Two a year: the output shaft of the gearbox that drives a ball-throwing reel by chain.

Take z = 0 at the outer face of the gearbox's motor plate, positive toward the sprocket. On the shaft sit:

- an encoder hub, 6.35 mm bore, from z = -11 to -4.3
- a ball bearing, 9.525 mm bore, from 0.5 to 7.6
- a gear, 12.7 mm bore, from 20 to 30.2
- a ball bearing, 12.7 mm bore, from 30.4 to 38.3
- a chain sprocket, 12.7 mm bore, from 47.7 to 64.7

Gear and sprocket have keyways for 3.175 mm square keys. They and the larger bearing go on from the sprocket's end. Beside the shaft, the teeth of another gear pass 7.6 mm from its axis, from z = 10 to 19.

The shaft turns at up to 416 rpm and passes 8 N m. The chain pulls with 202 N at z = 52.7. A stalled motor could give 31 N m.

The bores give the steps, each larger than the last from the encoder inward: 6.35, 9.505 and 12.68 mm. The bearing seats are 0.02 mm under their bores, so the bearings slide on by hand. Between the small bearing and the gear I leave a 14 mm collar, from z = 7.8 to 20. It clears the other gear's teeth by 0.6 mm. It locates the gear, and the bearing stops it the other way.

At the larger bearing the chain bends the shaft by 3.7 N m, 18 MPa, and 8 N m adds 20 MPa of shear. Stall would bring 77 MPa of shear and, as the chain then pulls with 785 N, 72 MPa of bending: together as much as 152 MPa of plain tension. C45 has ample reserve for that, even with a keyseat.

One keyseat, 3.175 mm wide, runs from z = 20.5 out through the end at 66. It serves both keys in a single cut. The shaft is turned from bar, keyseated, then ground on its seats.

The model, in build123d:

```python
"""Reel gearbox shaft."""

from build123d import *

CUT = Mode.SUBTRACT
SHEET, PLATE = 2, 6
SHAFT_D = 12.7
SHAFT_PLAY = 0.02
KEY = 3.175
KEY_TOP = 7.8
KEY_FLOOR = KEY_TOP - KEY
R6 = (9.525, 22.225, 7.14, 24.6)
FLANGE = 1.6
CASE_DEPTH = 38
GEAR_Z = (10, 20)
ROOM = (PLATE + FLANGE + 0.2, CASE_DEPTH - PLATE - FLANGE - 0.2)  # between its bearings
OUTPUT_ENDS, OUTPUT_SHOULDER, ENCODER_SHAFT, ENCODER_H = (80, 66), 14, 6.35, 11  # for two sprockets and for one
OUTPUT_KEY, OUTPUT_TAIL = GEAR_Z[1] + 0.5, 2 - ENCODER_H - SHEET


def keyseat(z0, z1, width=KEY, floor=KEY_FLOOR):
    """An end-milled seat along the +x side of a shaft."""
    with BuildSketch(Plane((floor, 0, (z0 + z1) / 2), x_dir=(0, 0, 1), z_dir=(1, 0, 0))) as slot:
        SlotOverall(z1 - z0, width)
    extrude(slot.sketch, amount=5, mode=CUT)


def turned(*outline):
    """A solid of revolution about z from (diameter, z) corners."""
    with BuildPart() as piece:
        with BuildSketch(Plane.XZ):
            with BuildLine():
                Polyline(*[(d / 2, z) for d, z in outline], close=True)
            make_face()
        revolve(axis=Axis.Z)
    return piece.part


end = OUTPUT_ENDS[1]

back, small, large = OUTPUT_TAIL, R6[0] - SHAFT_PLAY, SHAFT_D - SHAFT_PLAY
with BuildPart() as shaft:
    add(turned((0, back), (ENCODER_SHAFT - 1, back), (ENCODER_SHAFT, back + 0.5), (ENCODER_SHAFT, 0.5), (small - 1, 0.5), (small, 1), (small, ROOM[0]),
               (OUTPUT_SHOULDER, ROOM[0]), (OUTPUT_SHOULDER, GEAR_Z[1]), (large, GEAR_Z[1]), (large, end - 0.5), (large - 1, end), (0, end)))
    keyseat(OUTPUT_KEY, end + KEY)

result = shaft.part
```
